Inside each rubber suction cup of a glass lifter is a stiff core, which this part forms. The rubber is moulded and bonded round it.

Datum: the cup's centre, seen from the back, y up.
- Rubber cup: 305 mm over its lip, which must stay free to bend.
- Four M8 screws hold the cup from behind, at x ±31 and y ±82 mm. They reach 11.5 mm into this part.
- The hose connection is at x -65, y -65 mm: an 8.5 mm air passage, lined with rubber.
- Load: 981 N, either along the face with the glass's middle 30 mm in front of the back, or straight off it.
- Vacuum up to -80 kPa; splashed water.
- No more than 2 kg.
- 600 a year.

Mass decides the material. A disc of 240 × 12 mm weighs 1.5 kg in aluminium and 4.3 kg in steel, so it is 6061-T6.

The 12 mm thickness comes from the screws: it gives their full 11.5 mm reach, nearly one and a half diameters of M8 thread in a soft metal. Strength asks for far less. In a straight pull, half the load acts about 30 mm outside a column of screws, and 490 N × 30 mm / (216 × 12² / 6) is under 3 MPa.

At 240 mm across, the disc surrounds the screws and the port, and leaves 32 mm of rubber all round for the lip. The port is 14 mm, so the rubber that lines it is 2.75 mm thick round the air passage.

The blank and port are laser-cut and the holes tapped right through. Anodising gives the bonding primer a key.

The part in build123d (millimetres):

```python
"""Cup disc."""

from build123d import *

SCREW_X = 31
CUP_SCREW_Z = 82
DISC_D = 240
DISC_T = 12
PORT_AT = (-65, -65)
DISC_PORT_D = 14
DOWN = (Align.CENTER, Align.CENTER, Align.MAX)


def screw_places(z):
    return [(sx * SCREW_X, sz * z) for sz in (1, -1) for sx in (-1, 1)]


with BuildPart() as disc:
    Cylinder(DISC_D / 2, DISC_T, align=DOWN)
    with Locations(*screw_places(CUP_SCREW_Z)):
        Hole(8 / 2)         # M8
    with Locations(PORT_AT):
        Hole(DISC_PORT_D / 2)

result = disc.part
```
